Our slope mower's engine and deck hang on two cross shafts, and each shaft end turns in a part fixed to a side rail. Please design that part; we need 800 a year.

Take the rail's lower inner edge as datum. The rail is a steel tube 63.5 mm high with a flat, upright inner face. The shaft's axis runs square to that face, 30 mm below the rail. The shaft ends 15.4 mm inboard of the face. A 12 mm pin turns there in a bronze bush, 16 mm outside, with a 9.5 mm sleeve and a 5.3 mm collar toward the shaft. The pin's head, 18 mm across, lies outboard, under the rail.

If a deck corner meets a stump at full track pull, one part takes 3 kN along the machine. On a side slope it takes 450 N along the shaft. The pin swings about 15 degrees each way, in wet grass and dust.

The axis lies below the rail, so I hang a flat plate on the rail's inner face and weld it there. It is laser-cut from 9.53 mm S235, which matches the bush's sleeve and leaves the collar its room before the shaft.

The eye has a 20 mm radius round a 15 mm hole, which is reamed to 16 mm after welding. From there the plate widens to 70 mm at the top, 77 mm above the axis, so nearly 47 mm of its height overlaps the rail for welding.

At the rail's lower edge it is about 53 mm wide. The stump load gives 3,000 × 30 = 90 N m there, or 20 MPa. The side load bends the plate the weak way, 450 × 30 = 13.5 N m, and gives 17 MPa. Stress is no worry; alignment is. Welding pulls the plates, so the bores are reamed afterwards, in line across the frame, and the bushes pressed in last. A hole cut at 16 mm would leave the reamer nothing to cut, so the laser's hole is 15 mm, and 0.5 mm a side is left to bring the bores into line.

The part in CadQuery (millimetres):

```python
"""Pivot lug."""

import math
import cadquery as cq

SLAB = 9.53
RAIL_Z = 345
SHAFT_Z = 283
BUSH_D = 16
REAMING = 1  # left in the laser's hole, and reamed out in line across the frame after welding


def polar(r, degrees, about=(0, 0)):
    return about[0] + r * math.cos(math.radians(degrees)), about[1] + r * math.sin(math.radians(degrees))


def eye_plate(length, width, bore, r=17, t=SLAB):
    """A lug with its eye on the origin and its root toward +z."""
    corner_r = 3
    x, y = corner = (width / 2 - corner_r, length - corner_r)
    # direction square to the straight flank between the eye and the corner
    out = math.degrees(math.atan2(y, x) - math.acos((r - corner_r) / math.hypot(x, y)))
    eye_x, eye_y = polar(r, out)
    side_x, side_y = polar(corner_r, out, corner)
    mid_x, mid_y = polar(corner_r, (out + 90) / 2, corner)
    return (
        cq.Workplane("YZ")
        .moveTo(eye_x, eye_y)
        .lineTo(side_x, side_y)
        .threePointArc((mid_x, mid_y), (x, length))
        .lineTo(-x, length)
        .threePointArc((-mid_x, mid_y), (-side_x, side_y))
        .lineTo(-eye_x, eye_y)
        .threePointArc((0, -r), (eye_x, eye_y))
        .close()
        .moveTo(0, 0)
        .circle(bore / 2)
        .extrude(t / 2, both=True)
    )


def make_pivot_lug():
    return eye_plate(RAIL_Z + 15 - SHAFT_Z, 70, BUSH_D - REAMING, 20)


result = make_pivot_lug()
```
